The fixed body of a fan motor carries its bearings and stator and encloses its mains electronics. Sizes are in mm. Heights run from the cover's joint face toward the inlet, angles anticlockwise from the cable side, seen from there.
- Two 608 bearings, 22×7, start at heights 41 and 73; 25 to 58 N presses them toward each other.
- Stator: bore 27, height 52 to 84, key 2.5×0.6 at 20°, torque 0.33 N m.
- Turning cup: 71.6 across, rim at 42. Wheel's underside: 46.7 at radius 48.
- Board: 95 across, face at 31.2, four M3 screws at radius 42 and 40, 130, 220, 328°. Its 8 W module reaches 34.5. A notch of radius 7, centred at radius 43.5 and 0°, lets the M4 earth screw's boss through.
- Phase pins: radius 26.1, at 220, 260, 300°. Resin moulded round the stator runs through the floor round each pin and closes its port.
- Cover: spigot 99.7, O-ring 100×2, four M4 screws at radius 58, from 45°.
- Two M12×1.5 glands at height 11, 22 apart.
- IP54, earthed, -25 to 60 °C.
- 50,000 a year, from tools without slides.

Bearings, stator and a hot power module meet in this piece, so one A380 casting carries them and spreads the heat without a joint. The volume pays for a die. All cast walls draw along the axis, and the gland ports are machined from the side.

The bearing seats open toward opposite ends. Their load holds each outer ring against its own shoulder, without shims. The tube is 27.05 mm across under the stator's first 16 mm, then 26.9 mm. The press fit so ends 5 mm before the front bearing's seat and doesn't squeeze it.

The module faces a 3 mm floor across 1.5 mm of filler. Twenty fins beyond it stand in the wheel's air, 4.7 mm clear of the wheel. A collar overlaps the cup's rim by 4 mm against splashes.

The 1.5 mm seal recess squeezes the O-ring 25%. A thick pad gives each gland about five turns of thread, where the wall alone gives under two.

CAD program (FreeCAD, mm):

```python
"""Housing. z points to the inlet and x to the cable side; the cover's joint face lies at z = -34, so the brief's heights are z + 34."""

import FreeCAD as App
import Part
from FreeCAD import Vector
from math import cos, hypot, radians, sin, tan

BEARING_D = 22
BEARING_W = 7
BEARING_Z = (7, 39)
SEAT_D = 21.98
LEAD_IN = 0.5
TEETH = 9
STACK_Z = 18
STACK_H = 32
TUBE_R, TUBE_GRIP, SHOULDER_R, SHOULDER_H = 13.5, 0.05, 15, 4
RELIEF_R, RELIEF_Z = 13.45, 34  # the stack's grip ends short of the front bearing's seat
TAB_W, TAB_H, TAB_PLAY = 2.5, 0.6, 0.05  # keys the stack, and so the phase pins, to the housing
RESIN_TOP = 58.5
PIN_R = 26.1
PIN_ANGLES = (300, 260, 220)
PORT_D = 6
STACK_TOP = STACK_Z + STACK_H
HALF_PITCH = 180 / TEETH
FLOOR_Z, FRONT_Z, RIM_Z, ROOM_R, WALL, RIM_R, RIM_H = 2, 5, -34, 50, 2.6, 54.5, 4
COLLAR_R, COLLAR_Z, FINS, FIN_T, FIN_H = 37.5, 12, 20, 2.2, 3
STOCK, CAST_DRAFT, ROOT_FILLET, WAIST_R = 0.4, 2, 1, 9.5
SEAL_W = 2.7
SEAL_DEPTH = 1.5
EAR_R = 58
EAR_D = 10
EAR_H = 10
PAD_X = 55.5
PAD_W = 44
GLAND_Y = 11
GLAND_Z = -23
POST_R, POST_D, POST_ANGLES, POST_THREAD, POST_DRILL = 42, 7.5, (40, 130, 220, 328), 7.3, 8.3
EARTH_R, EARTH_D, EARTH_Z, EARTH_THREAD, EARTH_DRILL = 43.5, 10, -8, 9.3, 10.5
CORE = {3: 2.5, 4: 3.3, 12: 10.5}  # tap drills
BOARD_Z = -2.8
Z_AXIS = Vector(0, 0, 1)


def polar(r, angle):
    return r * cos(radians(angle)), r * sin(radians(angle))


def lean(height, angle=CAST_DRAFT):
    return height * tan(radians(angle))


PINS = [polar(PIN_R, a) for a in PIN_ANGLES]
POSTS = [polar(POST_R, a) for a in POST_ANGLES]
EARS = [polar(EAR_R, a) for a in range(45, 360, 90)]
EARTH = (EARTH_R, 0)


def turned(*corners):
    """A solid of revolution through corners (radius, height); a third number rounds that corner, but not the last."""
    points = [Vector(c[0], 0, c[1]) for c in corners]
    edges = []
    here = points[-1]
    for i, corner in enumerate(corners):
        p = points[i]
        if len(corner) == 3:
            radius = corner[2]
            back = (points[i - 1] - p).normalize()
            ahead = (points[i + 1] - p).normalize()
            half = back.getAngle(ahead) / 2
            start = p + back * (radius / tan(half))
            end = p + ahead * (radius / tan(half))
            middle = p + (back + ahead).normalize() * (radius / sin(half) - radius)
            edges.append(Part.LineSegment(here, start).toShape())
            edges.append(Part.Arc(start, middle, end).toShape())
            here = end
        else:
            edges.append(Part.LineSegment(here, p).toShape())
            here = p
    return Part.Face(Part.Wire(edges)).revolve(Vector(0, 0, 0), Z_AXIS, 360)


def cones(places, d, z, height):
    """Drafted round posts from z, upward or downward."""
    top = d / 2 - lean(abs(height), 2 * CAST_DRAFT)
    return [Part.makeCone(d / 2, top, abs(height), Vector(x, y, z), Vector(0, 0, height)) for x, y in places]


def drafted_bar(x0, x1, width, z, height, taper, angle):
    """A sharp-cornered bar that lies along a radius, with drafted sides."""
    d = lean(height, taper)
    bar = Part.makeWedge(x0, 0, -width / 2, -width / 2 + d, x0 + d,
                         x1, height, width / 2, width / 2 - d, x1 - d)
    bar.Placement = App.Placement(Vector(0, 0, z), App.Rotation(Z_AXIS, angle) * App.Rotation(Vector(1, 0, 0), 90))
    return bar


def drafted_block(centres, radius, z, height, taper):
    """A drafted block with round corners; two or four corner centres, counter-clockwise."""
    turn = 360 / len(centres)
    outlines = []
    for h in (0, height):
        r = radius - lean(abs(h), taper)
        arcs = [Part.makeCircle(r, Vector(x, y, z + h), Z_AXIS, 90 + (i - 1) * turn, 90 + i * turn)
                for i, (x, y) in enumerate(centres)]
        edges = []
        for arc, following in zip(arcs, arcs[1:] + arcs[:1]):
            edges.append(arc)
            edges.append(Part.makeLine(arc.valueAt(arc.LastParameter), following.valueAt(following.FirstParameter)))
        outlines.append(Part.Wire(edges))
    return Part.makeLoft(outlines, True, True)


def box_corners(x0, x1, width, radius):
    """The corner centres of a rounded rectangle."""
    x0, x1, y = x0 + radius, x1 - radius, width / 2 - radius
    return [(x1, y), (x0, y), (x0, -y), (x1, -y)]


def roots(part, z, inner, outer):
    """The edges at one height, between two radii."""
    found = []
    for e in part.Edges:
        middle = e.valueAt((e.FirstParameter + e.LastParameter) / 2)
        if abs(middle.z - z) < 0.01 and inner < hypot(middle.x, middle.y) < outer:
            found.append(e)
    return found


def tapped_hole(d, thread, drill):
    """The room of a blind tapped hole, from z = 0 upward."""
    core = CORE[d] / 2
    return turned((0, 0), (d / 2, 0), (d / 2, thread), (core, thread), (core, drill), (0, drill + lean(core, 31)))


def housing_casting():
    """The housing as it leaves the die, with stock on the tube, the bearing seats, the rim and the gland pad."""
    rim, top, seat = RIM_Z - STOCK, STACK_TOP + STOCK, BEARING_D / 2 - STOCK
    rear, front, step = BEARING_Z[0] + BEARING_W - STOCK, BEARING_Z[1] + STOCK, STACK_Z + STOCK
    room, outside = ROOM_R - STOCK, ROOM_R - STOCK + WALL
    body = turned((0, rim), (RIM_R, rim), (RIM_R - lean(RIM_H), RIM_Z + RIM_H), (outside, RIM_Z + RIM_H + 2),
                  (outside - lean(FRONT_Z - rim, 1), FRONT_Z, 2),
                  (COLLAR_R + WALL, FRONT_Z, 1), (COLLAR_R + WALL - 0.4, COLLAR_Z), (COLLAR_R + 0.4, COLLAR_Z), (COLLAR_R, FRONT_Z, 1),
                  (SHOULDER_R + STOCK + lean(step - FRONT_Z, 1.5), FRONT_Z, 1.5), (SHOULDER_R + STOCK, step),
                  (TUBE_R + STOCK + lean(top - step, 0.8), step), (TUBE_R + STOCK, top), (0, top))
    # ears for the cover's screws
    ear = drafted_block([(EAR_R, 0), (EAR_R - EAR_D, 0)], EAR_D / 2, rim, EAR_H + STOCK, CAST_DRAFT)
    ears = [ear.rotated(Vector(0, 0, 0), Z_AXIS, a) for a in range(45, 360, 90)]
    # pad for the glands
    pad = drafted_block(box_corners(0, PAD_X + 2 * STOCK, PAD_W, 2), 2, rim, GLAND_Z + GLAND_Y - rim, 1)
    # cooling fins, swept by the wheel's back
    fins = [drafted_bar(COLLAR_R + 1.5, ROOM_R - 0.5, FIN_T, FRONT_Z - 1, FIN_H + 1, 2 * CAST_DRAFT,
                        POST_ANGLES[0] + i * 360 / FINS) for i in range(FINS)]
    posts = cones(POSTS, POST_D, FRONT_Z - 1, FIN_H + 1)
    casting = body.multiFuse(ears + [pad] + fins + posts).removeSplitter()
    casting = casting.cut(turned((0, rim), (room, rim), (room - lean(FLOOR_Z - rim, 1.6), FLOOR_Z), (seat, FLOOR_Z),
                                 (seat - lean(rear - FLOOR_Z), rear), (WAIST_R - lean(front - rear, 1.5), rear), (WAIST_R, front),
                                 (seat - lean(top - front), front), (seat, top), (0, top)))
    # earth boss, run into the wall
    boss = drafted_block(box_corners(EARTH_R - EARTH_D / 2, EARTH_R + EARTH_D / 2 + 2, EARTH_D, 2), 2,
                         FLOOR_Z, EARTH_Z - FLOOR_Z, CAST_DRAFT)
    casting = casting.multiFuse(cones(POSTS, POST_D, FLOOR_Z, BOARD_Z - FLOOR_Z) + [boss]).removeSplitter()
    casting = casting.makeFillet(ROOT_FILLET, roots(casting, FLOOR_Z, SHOULDER_R, ROOM_R))
    # the keyway narrows to the stack's tab
    key_r = TUBE_R - TAB_H - 0.1
    casting = casting.cut(drafted_bar(key_r, key_r + 3 * TAB_H, TAB_W + 2 * TAB_PLAY, STACK_Z - LEAD_IN,
                                      STACK_H + 1, -0.8, HALF_PITCH))
    for port in cones(PINS, PORT_D, FLOOR_Z, FRONT_Z - FLOOR_Z):
        casting = casting.cut(port)
    return casting


def make_housing():
    tube, seat, c = TUBE_R + TUBE_GRIP / 2, SEAT_D / 2, LEAD_IN
    housing = housing_casting()
    # Seat and shoulder for the stack, and the front bearing's seat
    housing = housing.cut(turned((0, BEARING_Z[1]), (seat, BEARING_Z[1]), (seat, STACK_TOP - c), (seat + c, STACK_TOP), (RELIEF_R - c, STACK_TOP),
                                 (RELIEF_R, STACK_TOP - c), (RELIEF_R, RELIEF_Z + c), (tube, RELIEF_Z),
                                 (tube, STACK_Z), (SHOULDER_R, STACK_Z), (SHOULDER_R, STACK_Z - SHOULDER_H),
                                 (SHOULDER_R + 2, STACK_Z - SHOULDER_H - 2), (SHOULDER_R + 2, RESIN_TOP), (0, RESIN_TOP)))
    # The rear bearing's seat
    housing = housing.cut(turned((0, FLOOR_Z), (seat + c, FLOOR_Z), (seat, FLOOR_Z + c), (seat, BEARING_Z[0] + BEARING_W),
                                 (0, BEARING_Z[0] + BEARING_W)))
    # Rim, seal recess and register for the cover
    housing = housing.cut(turned((0, RIM_Z - 1), (EAR_R + EAR_D, RIM_Z - 1), (EAR_R + EAR_D, RIM_Z), (ROOM_R + SEAL_W, RIM_Z),
                                 (ROOM_R + SEAL_W, RIM_Z + SEAL_DEPTH), (ROOM_R, RIM_Z + SEAL_DEPTH), (ROOM_R, RIM_Z + RIM_H),
                                 (ROOM_R - 1, RIM_Z + RIM_H + 1), (0, RIM_Z + RIM_H + 1)))
    housing = housing.cut(Part.makeBox(5, PAD_W + 2, FRONT_Z - RIM_Z + 1, Vector(PAD_X, -PAD_W / 2 - 1, RIM_Z - 1)))
    for y in (-GLAND_Y, GLAND_Y):
        housing = housing.cut(Part.makeCylinder(12 / 2, 12, Vector(PAD_X, y, GLAND_Z), Vector(-1, 0, 0)))
    for x, y in EARS:
        housing = housing.cut(Part.makeCylinder(4 / 2, EAR_H, Vector(x, y, RIM_Z)))
    for x, y in POSTS:
        housing = housing.cut(tapped_hole(3, POST_THREAD, POST_DRILL).translated(Vector(x, y, BOARD_Z)))
    housing = housing.cut(tapped_hole(4, EARTH_THREAD, EARTH_DRILL).translated(Vector(*EARTH, EARTH_Z)))
    return housing.removeSplitter()


result = make_housing()
Part.show(result)
```
